This piece closes the gearbox of a floor robot's sweeping brush and carries the motor on its outer side.

Datum: motor axis, on the case's rim; x toward the brush, z into the case.
- The rim follows a line from x = 0 to x = 37.5 at 16.2 mm.
- The frame takes 2.9 mm screws through the gearbox at (26.5, 20) and (-20, 0).
- Motor: can 24.4 mm across, front boss 6.4 mm, two M3 threads at (0, ±8.5). Its face may lie 1 to 3 mm outside the rim.
- Two 2.0 mm steel pins are fixed in the case at x = 16 and x = 32. They end at z = -2.8 and z = -0.6 and need support here. Their distance scatters by up to 0.2 mm.
- The gears on them start at z = 0.7 and z = 4.3, and need thrust faces with 0.2 mm of play. The first gear's toothed disc is 26.7 mm across and 3 mm thick, and turns close by the second pin.

The second pin takes 9 N at most, shared with the case. Dust outside, grease inside; 100,000 a year.

Loads are small, so ABS will do. A flat moulding 1.8 mm thick follows the rim and spreads into two ears, with 3.3 mm holes for the frame's screws.

The pins must also place the cover, because the motor's pinion has to mesh with the first gear. The first pin goes into a round bore of 2.05 mm. The second goes into a slot of the same width that is 0.25 mm longer each way. The first locates, the second only sets the angle, and scatter in their distance can't jam the fit. The slot's mouth is chamfered to lead the pin in.

The bosses, 4.6 mm across, rise 0.5 and 4.1 mm above the rim and end 0.2 mm short of the gears. The taller one clears the first gear's teeth by 0.35 mm. The first pin reaches beyond the plate, so a closed pip covers it outside. It clears the motor's can by 1.5 mm. Holes of 6.6 and 3.2 mm take the motor's boss and screws.

The model, in CadQuery:

```python
"""Side gear cover. Carries the motor, whose face is on z = 0; the case's rim is on z = 1.8."""

import cadquery as cq

FINE_DRAFT = 0.6
THIN = 1.8
PLAY = 0.2  # room beyond each pin's end
LARGE_CLEAR = 3.3
PIN_D = 2.0
MODULE = 0.5
PINION_TEETH = 12
GEAR_TEETH = 52
SIDE_OUT_TEETH = 30
STAGE = MODULE * (PINION_TEETH + GEAR_TEETH) / 2
SIDE_SPAN = 2 * STAGE + MODULE * (PINION_TEETH + SIDE_OUT_TEETH) / 2
FIRST_Z = 2.5
SECOND_Z = 6.1
SIDE_PIN_ZS = (-1.0, 1.2)
PIN_PLAY, PIN_SLOT = 0.05, 0.25  # of a pin in a cover; the side gearbox's second seat is so much longer each way
MOTOR_PITCH = 17.0
SIDE_R = 16.2
SIDE_EARS = ((26.5, 20.0), (-20.0, 0.0))

seat_d = PIN_D + PIN_PLAY
ends = (FIRST_Z - 0.2, SECOND_Z - 0.2)
floors = [z - PLAY for z in SIDE_PIN_ZS]


def side_flange():
    length = SIDE_SPAN - 5
    root = SIDE_R - 3  # the ears' inner centres lie this far out
    (top_x, top_y), (left_x, left_y) = SIDE_EARS
    top_ear = (
        cq.Workplane("XY")
        .center(top_x, (top_y + root) / 2)
        .slot2D(top_y - root + 7.4, 7.4, 90)
        .extrude(THIN)
    )
    left_ear = (
        cq.Workplane("XY")
        .center((left_x - root) / 2, left_y)
        .slot2D(-left_x - root + 7.4, 7.4)
        .extrude(THIN)
    )
    return (
        cq.Workplane("XY")
        .center(length / 2, 0)
        .slot2D(length + 2 * SIDE_R, 2 * SIDE_R)
        .extrude(THIN)
        .union(top_ear)
        .union(left_ear)
        .cut(cq.Workplane("XY").pushPoints(SIDE_EARS).circle(LARGE_CLEAR / 2).extrude(THIN))
    )


cover = side_flange()

# a boss from the wall to just short of each gear
for k, end in enumerate(ends, 1):
    boss = (
        cq.Workplane("XY", origin=(k * STAGE, 0, THIN))
        .circle(4.6 / 2)
        .extrude(end - THIN, taper=FINE_DRAFT)
    )
    cover = cover.union(boss)

# a pip outside, where the first pin's floor lies beyond the wall
cover = cover.union(cq.Workplane("XY", origin=(STAGE, 0, 0)).circle(4.6 / 2).extrude(floors[0] - 1))

# blind seats for the two gear pins
first_seat = (
    cq.Workplane("XY", origin=(STAGE, 0, floors[0]))
    .circle(seat_d / 2)
    .extrude(ends[0] - floors[0])
)
# takes up the scatter of the pins' distance
second_seat = (
    cq.Workplane("XY", origin=(2 * STAGE, 0, floors[1]))
    .slot2D(2 * PIN_SLOT + seat_d, seat_d)
    .extrude(ends[1] - floors[1])
)
cover = cover.cut(first_seat).cut(second_seat)

# lead-ins at the seats' mouths
mouths = cq.selectors.BoxSelector(
    (STAGE - 2, -1.5, ends[0] - 0.1), (2 * STAGE + 2, 1.5, ends[1] + 0.1), boundingbox=True
)
cover = cover.edges(mouths).chamfer(0.3)

motor_holes = (
    cq.Workplane("XY")
    .circle(6.6 / 2)
    .pushPoints([(0, MOTOR_PITCH / 2), (0, -MOTOR_PITCH / 2)])
    .circle(3.2 / 2)
    .extrude(THIN)
)

result = cover.cut(motor_holes)
```
